The owner trims a pool cleaner by sliding a small float along a soft strap. This is one half of that float; the pair should lift about 0.4 N after its own weight.

Zero is the seam, on the strap's centreline. The strap is 13 × 4 mm and runs straight through both halves. The mating half, in ASA, is 43 mm across at the seam, with a recess 40.7 mm across and 2.4 mm deep. Around the strap it has an inner sleeve, 8.9 × 18.3 mm outside, ending flush with the seam.

A drive tube passes 35 mm from the strap's centreline, so stay inside that radius. The float must stay where it is pushed, yet move by hand. It works at 2 m depth in chlorinated water, and lies in the sun. 40,000 a year.

A float with a hole through it has two leak paths: the rim and the strap's passage. I mould a sleeve round the passage and weld both at once, ultrasonically. The mating half is ASA, so this one is too.

The rim has a lip that enters the recess. A 0.4 mm ridge runs on the lip and another round the sleeve's end; both melt to seal the air in.

The half is 41 mm long and tapers in a smooth curve from 43 mm across to 16 mm, well inside the room beside the tube. It displaces some 36 cm³ and weighs about 16 g, so it lifts 0.2 N, half of what the pair needs. The outer wall is 2.5 mm.

The passage is loose for most of its length. Only near the tip does it narrow to 12.5 mm and pinch each edge of the strap by 0.25 mm, enough to hold yet slide by hand.

CAD program (CadQuery, mm):

```python
"""Strap float base."""

import math
import cadquery as cq

DRAFT = 1
CORE_DRAFT = 0.6
PLAY = 0.3
STRAP_WIDE = 13
STRAP_THICK = 4
PINCH = 0.25  # by which the float's mouth squeezes each edge of its strap
STRAP_FLOAT_LINE = [(21.5, 0), (18.3, 19), (12, 34), (8, 41)]  # radius, distance from the seam
SHELL_WALL, LIP_HIGH = 2.5, 2.4
RIDGE = 0.4  # the ridge that melts in ultrasonic welding; shells are drawn standing on it, and their seams close by as much


def tan(degrees):
    return math.tan(math.radians(degrees))


def oblong_loft(rows, ruled=True):
    """The solid through oblongs about the z axis, each given as (z, half x, half y)."""
    oblongs = [cq.Workplane("XY", origin=(0, 0, z)).rect(2 * x, 2 * y).val() for z, x, y in rows]
    return cq.Workplane(obj=cq.Solid.makeLoft(oblongs, ruled))


def tapered_block(x, y, z0, z1, draft=DRAFT):
    """A block of its stated half sizes at z0 and smaller by the draft at z1."""
    less = abs(z1 - z0) * tan(draft)
    return oblong_loft([(z0, x, y), (z1, x - less, y - less)])


def turned(points):
    """The solid of a (radius, z) outline about the z axis."""
    return cq.Workplane("XZ").polyline(points).close().revolve(360, (0, 0), (0, 1))


def lip_outline(inner, outer, way):
    """The lip by which one shell sits in the other, with the ridge on its tip"""
    middle, draft = (inner + outer) / 2, LIP_HIGH * tan(DRAFT)
    return [(r, way * z) for r, z in [(inner, -0.5), (outer, -0.5), (outer - draft, LIP_HIGH), (middle + 0.1, LIP_HIGH + RIDGE),
                                      (middle - 0.1, LIP_HIGH + RIDGE), (inner + draft, LIP_HIGH)]]


def seam_lip(radius, wall, way):
    return turned(lip_outline(radius - wall + 0.05, radius - wall / 2, way))


def ogive(line, way):
    """The solid of a curve of (radius, z) that leaves its seam along the axis."""
    end = cq.Vector(*line[-1]) - cq.Vector(*line[-2])
    return (
        cq.Workplane("XZ")
        .spline(line, tangents=[(-0.012, way), (end.x * 1.15, end.y)])
        .lineTo(0, line[-1][1])
        .lineTo(0, line[0][1])
        .close()
        .revolve(360, (0, 0), (0, 1))
    )


def inside(line, wall, way):
    """The curve one wall inside a shell's."""
    points = [cq.Vector(*p) for p in line]
    steps = [(points[min(k + 1, len(points) - 1)] - points[k - 1]).normalized() for k in range(1, len(points))]
    inner = [p + cq.Vector(-way * t.y, way * t.x) * wall for p, t in zip(points[1:], steps)]
    return [(line[0][0] - wall, line[0][1]), *[(p.x, p.y) for p in inner[:-1]], (inner[-1].x + 1.5, line[-1][1] - way * wall)]


def strap_float_mouth():
    """The way through the strap float; at the tip it pinches the strap's edges."""
    long, thick, wide = STRAP_FLOAT_LINE[-1][1], STRAP_THICK / 2 + 0.1, STRAP_WIDE / 2
    rows = [(long + 0.5, thick, wide - PINCH), (long - 2, thick + 0.03, wide - PINCH + 0.03), (long - 5, thick + 0.06, wide + PLAY),
            (-1, thick + 0.45, wide + 0.7)]
    return oblong_loft(rows)


radius, long = STRAP_FLOAT_LINE[0][0], STRAP_FLOAT_LINE[-1][1]
thick, wide = STRAP_THICK / 2 + 1.5, STRAP_WIDE / 2 + 1.7  # the middle of the sleeve's wall, at the seam

room = ogive(inside(STRAP_FLOAT_LINE, SHELL_WALL, 1), 1).cut(
    tapered_block(thick + 1.4, wide + 1.4, long, -1, CORE_DRAFT)
)

ridge_outer, ridge_inner = [
    oblong_loft([(z, thick + way * half, wide + way * half) for z, half in ((0.1, 0.6), (-RIDGE, 0.1))], ruled=False)
    for way in (1, -1)
]
ridge = ridge_outer.cut(ridge_inner)

shell = (
    ogive(STRAP_FLOAT_LINE, 1)
    .cut(room)
    .union(seam_lip(radius, SHELL_WALL, -1))
    .union(ridge)
    .cut(strap_float_mouth())
)

result = shell
```
